This plate joins a wafer robot's turning shaft to its hub and carries the arm's shoulder bearing. Heights (mm) count from the shaft's top, angles from the reach direction.
- Shaft: 50 outside, 38 inside, eight M3 threads on 44, from 22.5°. Its bearing's inner ring ends at -4.
- Fixed clamp ring: bore 74, outside 102, top at -1.
- Drum: bore 124, seat at -2, top at 6; four M3 screws from below on 116, at 45°.
- Shoulder bearing 40 x 65 x 10: from 18. Inside turn a 47 ring, down to 12, and a 24 shaft.
- Pulley: bore 65, from 9.2; six M4 screws on 78, from 30°, draw it onto the bearing's outer ring.
- Arm's skirt: bore 110, from 6.7 to 9.7, and 97 above. A 4 mm stop pin stands 50 out, at 180°.
- Two leads, 3 and 2.4 thick, go out at 0° through a slot in the drum, 4.5 high with its middle at 2.5: from the shaft's bore, and from 38.6 out, 5.4 aside, at -8°.

Torque: 18 N m. Tilt, with payload and arm: 20 N m. Clean room; 200 yearly.

Everything here must share one axis, so the plate is a turned part with a locating step for each neighbour. Below, a lip with a 50.08 mm bore fits over the shaft and ends 0.2 mm above the bearing's ring, so the plate seats on the shaft and not on the bearing. Above, a 64.9 mm spigot centres the pulley, and its end supports the shoulder bearing's outer ring. It is hollow, 58 mm inside, to clear the ring that turns there.

Eight M3 screws clamp the plate to the shaft. At a friction of 0.15 the torque needs 18 / (8 x 0.022 x 0.15) = 682 N from each, and the tilt adds up to 4 x 20 / (8 x 0.044) = 227 N, which an M3 bears.

A 108 mm boss stands inside the skirt with a 1 mm gap, as a labyrinth.

The leads run outward in drilled 4 mm ways. An open groove would let them drop onto the clamp ring, 1 mm below. The thinner lead comes down in a 13 mm long slot, right over that fixed ring. Cut right through, the slot would let this lead sag and chafe there, so it is milled from above and stops 1 mm short of the underside, level with the bottom of the lead's way.

It is turned from a sawn 6061 disc, then milled and drilled, and anodised.

The part in OpenSCAD (millimetres):

```openscad
// Hub plate.
// Joins rotation shaft and drum; its spigot centres the shoulder pulley and carries the shoulder bearing
// z = 0 is the drum's seat, 2 below the shaft's top; x runs along the reach.

$fn = 96;
eps = 0.01;

M3_CLEAR = 3.4;
M3_COUNTERBORE = 6;
// play in diameter: twice FIT is added to the lip's bore, EASY_FIT is taken off the spigot and the rim
FIT = 0.04;
EASY_FIT = 0.1;
BREAK = 0.3;  // lead-in on turned edges
PIN_GRIP = 0.02;
B6010 = [50, 59.6, 80, 16];
RB4010 = [40, 52.3, 65, 10];  // crossed rollers
SMALL_SINK = 3.2;
PIN_D = 4;
COLUMN_TOP = 579;
HEAD_H = 19;
TURN_SHAFT_CIRCLE = 44;
TURN_SHAFT_TOP = 602;
HUB_BORE = 105;
HUB_TOP = 608;
HUB_CIRCLE = 116;
HUB_PLATE_D = 124;
HUB_PLATE_BORE = 34;
HUB_LIP_D = 57;
HUB_BOSS_D = 108;
HUB_PLATE_Z = 600;
SHOULDER_Z = 611;
HUB_GROOVE_W = 5;
HUB_GROOVE_TOP = 7;
HUB_GROOVE_END = 35;
HUB_WAY_D = 4;
HUB_WAY_Z = 5;
HUB_DROP_L = 8;
SHOULDER_CIRCLE = 78;
SHOULDER_BEARING_Z = 620;
OUTER_ABUTMENT = 58;
REACH_STOP_R = 50;
REACH_STOP_ANGLE = 180;
REACH_SENSOR_ANGLE = -8;
NIP = 0.2;

under = TURN_SHAFT_TOP - HUB_PLATE_Z;
rim = HUB_TOP - HUB_PLATE_Z;
deck_z = SHOULDER_Z - HUB_PLATE_Z;
top = SHOULDER_BEARING_Z - HUB_PLATE_Z;
lip = COLUMN_TOP + HEAD_H + NIP - HUB_PLATE_Z;
way_floor = HUB_WAY_Z - HUB_WAY_D / 2;  // 1 above the underside
pilot = B6010[0] + 2 * FIT;
spigot = RB4010[2] - EASY_FIT;

function polar(r, angle) = [r * cos(angle), r * sin(angle)];

function ring(circle, count, start = 0) =
    [for (k = [0 : count - 1]) polar(circle / 2, start + 360 * k / count)];

REACH_SENSOR_AT = polar(SHOULDER_CIRCLE / 2, REACH_SENSOR_ANGLE);
TURN_SHAFT_HOLES = ring(TURN_SHAFT_CIRCLE, 8, 22.5);
HUB_HOLES = ring(HUB_CIRCLE, 4, 45);
SHOULDER_HOLES = ring(SHOULDER_CIRCLE, 6, 30);

// Half section through [diameter, z] corners, anticlockwise, with its square outside corners broken.
function turned(steps, edge = BREAK) =
    let (points = [for (s = steps) [s[0] / 2, s[1]]], n = len(points))
    [for (i = [0 : n - 1])
        let (
            p = points[i],
            u = p - points[(i + n - 1) % n],
            v = points[(i + 1) % n] - p,
            un = u / norm(u),
            vn = v / norm(v),
            broken = cross(un, vn) > 0.99 && min(norm(u), norm(v)) > 3 * edge
        )
        each broken ? [p - un * edge, p + vn * edge] : [p]
    ];

// Upright holes, open at both ends.
module drill(points, d, z0, z1) {
    for (p = points)
        translate([p[0], p[1], z0 - eps])
            cylinder(d = d, h = z1 - z0 + 2 * eps);
}

module slot(a, b, w) {
    hull()
        for (p = [a, b])
            translate(p) circle(d = w);
}

module hub_plate() {
    difference() {
        rotate_extrude($fn = 360)
            polygon(turned([
                [HUB_PLATE_BORE, under], [pilot, under], [pilot, lip],
                [HUB_LIP_D, lip], [HUB_LIP_D, under],
                [HUB_BORE, under], [HUB_BORE, 0],
                [HUB_PLATE_D - EASY_FIT, 0], [HUB_PLATE_D - EASY_FIT, rim],
                [HUB_BOSS_D, rim], [HUB_BOSS_D, deck_z],
                [spigot, deck_z], [spigot, top],
                [OUTER_ABUTMENT, top], [OUTER_ABUTMENT, deck_z],
                [HUB_PLATE_BORE, deck_z]
            ]));

        drill(TURN_SHAFT_HOLES, M3_CLEAR, under, deck_z);
        for (p = TURN_SHAFT_HOLES)
            translate([p[0], p[1], deck_z - SMALL_SINK])
                cylinder(d = M3_COUNTERBORE, h = SMALL_SINK + eps);

        drill(HUB_HOLES, 3, 0, rim);
        drill(SHOULDER_HOLES, 4, 0, deck_z);
        drill([polar(REACH_STOP_R, REACH_STOP_ANGLE)], PIN_D - PIN_GRIP, under, deck_z);

        // groove for the sensor cable
        translate([0, 0, lip - eps])
            linear_extrude(HUB_GROOVE_TOP - lip + eps)
                slot([HUB_GROOVE_W / 2, 0], [HUB_GROOVE_END - HUB_GROOVE_W / 2, 0], HUB_GROOVE_W);

        // the reach switch's lead comes down beside it; the slot's floor keeps it off the fixed clamp ring
        translate([0, 0, way_floor])
            linear_extrude(deck_z - way_floor + eps)
                slot(REACH_SENSOR_AT, REACH_SENSOR_AT + [HUB_DROP_L, 0], HUB_GROOVE_W);

        for (p = [[HUB_GROOVE_END - HUB_GROOVE_W / 2, 0], REACH_SENSOR_AT])
            translate([p[0], p[1], HUB_WAY_Z])
                rotate([0, 90, 0])
                    cylinder(d = HUB_WAY_D, h = HUB_PLATE_D / 2);
    }
}

hub_plate();
```
